A brake caliper hangs in front of an elbow joint and needs a support. Take the elbow's upright axis as origin, x forward.

- The bearing housing, 108 outside, carries the support.
- It lies between two cheeks, inner faces at y = ±63, which end at x = 67.
- The caliper hangs below. It is 72 wide and reaches to x = 197, with two M8 threads at x = 177, y = ±20. A shim goes between.
- The brake disc's middle plane is 51 below the support's underside.
- Braking pulls sideways with 2.1 kN at a radius of 142, either way.

Coolant mist. One a machine, sixty a year.

The pull acts below the support, so it mainly twists it: 2.1 kN × 57 mm to the plate's middle is 120 N m. A 12 mm plate takes that without a rib. Even at the screw holes, where 62 mm of its width is left, the shear is 3 × 120 N m / (62 × 12²) = 40 MPa, so S235 will do.

The plate starts 126 wide between the cheeks and tapers to the caliper's 72 at x = 197. Its back is hollowed to the housing's radius of 54 and wraps about 125° of it, which gives some 118 mm of weld. The front corners are rounded to 10, since people reach past them.

The outline is laser-cut. Two 9 mm holes for the M8 screws are too small for our beam in this thickness, so they are drilled in a jig, which also lines the caliper up with the disc's radius. Whether its pads lie parallel to the disc is settled by the weld, so the plate is clamped square to the housing's axis while it is welded on.

The part in OpenSCAD (millimetres):

```openscad
// Nose plate. Carries the elbow's caliper; x points forward.

$fn = 96;

CLEAR_8 = 9;  // ISO 273
ELBOW_OD = 108;
ELBOW_DISC_R = 155;
CALIPER_OUT = 42;
CALIPER_W = 72;
CALIPER_HOLES = [[22, -20], [22, 20]];
BRACKET_T = 12;
CHEEK_GAP = 126;
ELBOW_X = 165;
NOSE = 232;
TIP_R = 10;

eps = 0.01;
tip = ELBOW_DISC_R + CALIPER_OUT;
front = NOSE - ELBOW_X;

back = [
    [front, CHEEK_GAP / 2],
    [25, CHEEK_GAP / 2],
    [25, -CHEEK_GAP / 2],
    [front, -CHEEK_GAP / 2]
];

// Only the two corners at the tip are rounded
module outline() {
    hull() {
        polygon(back);
        offset(r = TIP_R) offset(delta = -TIP_R)
            polygon(concat(back, [[tip, -CALIPER_W / 2], [tip, CALIPER_W / 2]]));
    }
}

module plate() {
    difference() {
        linear_extrude(BRACKET_T) outline();
        translate([0, 0, -eps])
            cylinder(d = ELBOW_OD, h = BRACKET_T + 2 * eps);
        for (p = CALIPER_HOLES)
            translate([ELBOW_DISC_R + p[0], p[1], -eps])
                cylinder(d = CLEAR_8, h = BRACKET_T + 2 * eps);
    }
}

plate();
```
